The pale, maple-faced plywood top of an oval table looks empty between its rim and its central medallion. We want a darker line let into it, running parallel to the rim all the way round.

From the top's centre, the rim is two end arcs of radius 239 mm about points 56 mm out on the long axis, joined by side arcs of radius 345 mm about points 90 mm out on the short axis, each beyond the centre from its arc. The medallion is 196 x 114 mm. The groove will be routed to suit the line.

Veneer leaves come about 250 mm wide and 1 mm thick. The top is scraped, stained and varnished after gluing, and is wiped and used daily in heated rooms. Sixty complete ovals a year.

A complete ring would be about 475 x 395 mm, too wide for a 250 mm leaf and mostly waste inside. I divide it at the two axes. A quarter measures 237 x 197 mm and fits the leaf, and quarters nest inside one another.

All four are the same piece, turned over or round, so one laser file makes the oval. The joints fall on the axes, where the eye expects them.

The wood is mahogany, red against the maple. The line is 4.5 mm wide and its outer edge keeps 58 mm from the rim all round, well clear of the medallion. Both edges use the rim's own arc centres, which keeps them parallel to it.

The leaf goes into the groove proud and is scraped flush, leaving 0.8 mm. It goes in bare and is stained and varnished with the top.

The model, in CadQuery:

```python
"""Top line."""

from math import cos, hypot, radians, sin, tan
import cadquery as cq

HEIGHT, LEG_ANGLE, END_CENTRE = 780, 58, 56
SIDE_CENTRE = END_CENTRE * tan(radians(LEG_ANGLE))
SIDE_EXTRA = hypot(END_CENTRE, SIDE_CENTRE)
VENEER = 0.8
LINE_R, LINE_W = 179, 4.5


def oval(radius, thickness):
    x, y = END_CENTRE + radius * cos(radians(LEG_ANGLE)), radius * sin(radians(LEG_ANGLE))
    end = END_CENTRE + radius
    side = radius + SIDE_EXTRA - SIDE_CENTRE
    return (
        cq.Workplane("XY")
        .moveTo(x, -y)
        .threePointArc((end, 0), (x, y))
        .threePointArc((0, side), (-x, y))
        .threePointArc((-end, 0), (-x, -y))
        .threePointArc((0, -side), (x, -y))
        .close()
        .extrude(thickness / 2, both=True)
    )


shape = oval(LINE_R + LINE_W / 2, VENEER)
less = oval(LINE_R - LINE_W / 2, 2 * VENEER)
quarter = cq.Workplane("XY").box(HEIGHT, HEIGHT, 2 * VENEER, centered=(False, False, True))

result = shape.cut(less).intersect(quarter)
```
